Datum: axle centre; x along the axle, z toward the text plate; mm.

- Carries a stamp's text plate and turns it over between ink pad and paper.
- Text plate: round, 45 across, 2.3 thick, on 1 mm of adhesive foam. Its face belongs at z 9.4. Shops stick it on by hand and need it centred and square.
- Axle: 3 across, led along a bowed path.
- Two fixed pins, 3 across, moulded in ABS, stand on walls at x ±23.5 and end at x ±21.4. They must steer the part: the axle passes from 20 above them, through 4.2 in front, to 20 below, and the plate must always face away from them.
- Paper lies 28.5 below the pins, the ink pad 29.1 above.
- Load: 100 N on the plate, 50 N at each end of the axle.
- Lightly greased, 100,000 prints.
- One per stamp, 100,000 a year.

The pins always lie opposite the plate, so a straight groove on each side, running away from the plate, does the steering. Two cheeks hang from a round platform and carry the grooves, 3.3 mm wide and 2 mm deep. Their centre lines start 4.1 mm from the axle, for the half-turned position, and run out at 23.5 mm, past the 20 mm of both ends. The open end is flared, to find the pin at assembly.

ABS is the choice because foam tape doesn't hold on acetal. ABS on the pins wears sooner, hence the grease.

The platform is 2.2 mm thick and 45.6 mm across. A hollow hub below it keeps it flat and gives the axle further bearing. Four lugs centre the plate; they rise 1.7 mm and so stay 1.6 mm behind the printing face. Two small notches in the platform's edge set the text square. Side slides in the mould form grooves, pockets and axle holes.

The part in CadQuery (millimetres):

```python
"""Carrier. Built about the axle, with the platform up."""

from math import cos, radians
import cadquery as cq

DRAFT = 0.6
PLAY = 0.2  # running clearance
FIT = 0.3  # on a pin's diameter, where two moulded pieces must pass
SEAM = 0.1  # between pieces that stand still
PIN_D = 3
AXLE_D = 3
TURN_ANGLE, TURN_R0, TURN_R1 = 40, 10, 8  # the axle's path: its steepest slope, and the radii of its run-in and its crest
THROW = (TURN_R0 + TURN_R1) * (1 - cos(radians(TURN_ANGLE)))
DIE_D, DIE_T, FOAM_T, DIE_FACE = 45, 2.3, 1, 9.4  # standard round 45 mm text plate of 2.3 mm stamp rubber
PLATE_D, PLATE_T, PLATE_Z = 45.6, 2.2, DIE_FACE - DIE_T - FOAM_T
RIM_T, RIM_H, RIM_W = 1.1, 1.7, 8  # four lugs centre the text plate
CHEEK_X0, CHEEK_X1, CHEEK_L, HUB_R, HUB_Z, GUSSET_Y = 19.6, 23.2, 23.5, 12.5, -5.2, 6
GROOVE_X = 21.2


def both(points):
    """A closed outline from its right half."""
    return points + [(-u, v) for u, v in reversed(points) if u]


def cheek_pockets():
    """What the side cores take out of a cheek: groove for the turning pin, and two pockets."""
    depth = CHEEK_X1 + 1 - GROOVE_X
    plane = cq.Workplane("YZ", origin=(GROOVE_X, 0, 0))
    groove = (
        plane.center(0, -THROW - CHEEK_L / 2 + 0.1)
        .slot2D(CHEEK_L + PIN_D + FIT, PIN_D + FIT, 90)
        .extrude(depth)
    )
    w = PIN_D + 2.5
    lead_in = (
        cq.Workplane("YZ", origin=(GROOVE_X, 0, 0))
        .polyline([(-w / 2, -CHEEK_L), (0, -CHEEK_L - w / 2), (w / 2, -CHEEK_L), (0, -CHEEK_L + w / 2)])
        .close()
        .extrude(depth)
    )
    pocket = (
        cq.Workplane("YZ", origin=(GROOVE_X, 0, 0))
        .polyline([(3.4, 2), (9.2, 2), (10.4, -8), (9, -17), (6, -21.5), (3.4, -21.5)])
        .close()
        .extrude(depth)
    )
    return groove.union(lead_in).union(pocket).union(pocket.mirror("XZ"))


z0 = PLATE_Z - PLATE_T
down = cq.Plane(origin=(0, 0, z0), xDir=(1, 0, 0), normal=(0, 0, -1))

# cheek: a rounded lower part, and a straight neck up into the platform
cheek = both([(8.3, -CHEEK_L), (11, -17), (12.7, -7), (8.95, -2)])
cheek_face = (
    cq.Sketch()
    .polygon([*cheek, cheek[0]])
    .vertices("<X or >X")
    .fillet(2)
    .reset()
    .vertices(cq.selectors.BoxSelector((-12, -17.1, -1), (12, -16.9, 1)))
    .fillet(20)
    .reset()
    .vertices("<Y")
    .fillet(4)
    .reset()
)
cheek_t = CHEEK_X1 - CHEEK_X0 + 0.4
neck_z0, neck_z1 = -10, z0 + 0.5
neck = (
    cq.Workplane("YZ", origin=(CHEEK_X0 - 0.4, 0, 0))
    .center(0, (neck_z0 + neck_z1) / 2)
    .rect(2 * 11.2, neck_z1 - neck_z0)
    .extrude(cheek_t, taper=DRAFT)
)
inside = (
    cq.Workplane("XZ")
    .polyline([(0, z0 + 1), (CHEEK_X0 - 0.3, z0 + 1), (CHEEK_X0 + 0.02, -CHEEK_L - 1), (0, -CHEEK_L - 1)])
    .close()
    .extrude(15, both=True)
)

gusset = [(HUB_R - 3, z0), (HUB_R - 3, HUB_Z), (HUB_R - 1, HUB_Z), (CHEEK_X0 + 0.5, HUB_Z - 6.5), (CHEEK_X0 + 0.5, z0)]
gussets = (
    cq.Workplane(down)
    .pushPoints([(CHEEK_X1 / 2, GUSSET_Y), (CHEEK_X1 / 2, -GUSSET_Y)])
    .rect(CHEEK_X1, 1.6)
    .extrude(z0 - HUB_Z + 7, taper=DRAFT)
    .intersect(cq.Workplane("XZ").polyline(gusset).close().extrude(15, both=True))
)

side = (
    cq.Workplane("YZ", origin=(CHEEK_X0 - 0.4, 0, 0))
    .placeSketch(cheek_face)
    .extrude(cheek_t, taper=DRAFT)
    .union(neck)
    .cut(inside)
    .union(gussets)
    .cut(cheek_pockets())
)

hollow = (
    cq.Workplane("XY", origin=(0, 0, HUB_Z - 1))
    .circle(HUB_R - 1.6)
    .extrude(z0 - HUB_Z + 1, taper=DRAFT)
)

marks = (  # marks to set the text square by
    cq.Workplane("XY", origin=(0, 0, z0))
    .pushPoints([(0, PLATE_D / 2), (0, -PLATE_D / 2)])
    .polygon(4, 0.6 * 2**0.5)
    .extrude(PLATE_T)
)
plate = (
    cq.Workplane("XY", origin=(0, 0, z0))
    .circle(PLATE_D / 2)
    .extrude(PLATE_T)
    .union(cq.Workplane("XY", origin=(0, 0, z0)).rect(2 * CHEEK_X1, 2 * 11.2).extrude(PLATE_T))
    .cut(marks)
)

lugs = (
    cq.Sketch()
    .rect(2 * PLATE_D, RIM_W, angle=45)
    .rect(2 * PLATE_D, RIM_W, angle=-45)
    .circle(DIE_D / 2 + SEAM + RIM_T, mode="i")
    .circle(DIE_D / 2 + SEAM, mode="s")
)
rim = cq.Workplane("XY", origin=(0, 0, z0)).placeSketch(lugs).extrude(PLATE_T + RIM_H, taper=DRAFT)

axle = cq.Workplane("YZ").circle((AXLE_D + PLAY) / 2).extrude(CHEEK_X1 + 1, both=True)

carrier = (
    cq.Workplane(down)
    .circle(HUB_R)
    .extrude(z0 - HUB_Z, taper=DRAFT)
    .union(side)
    .union(side.mirror("YZ"))
    .cut(hollow)
    .union(plate)
    .union(rim)
    .cut(axle)
)

result = carrier
```
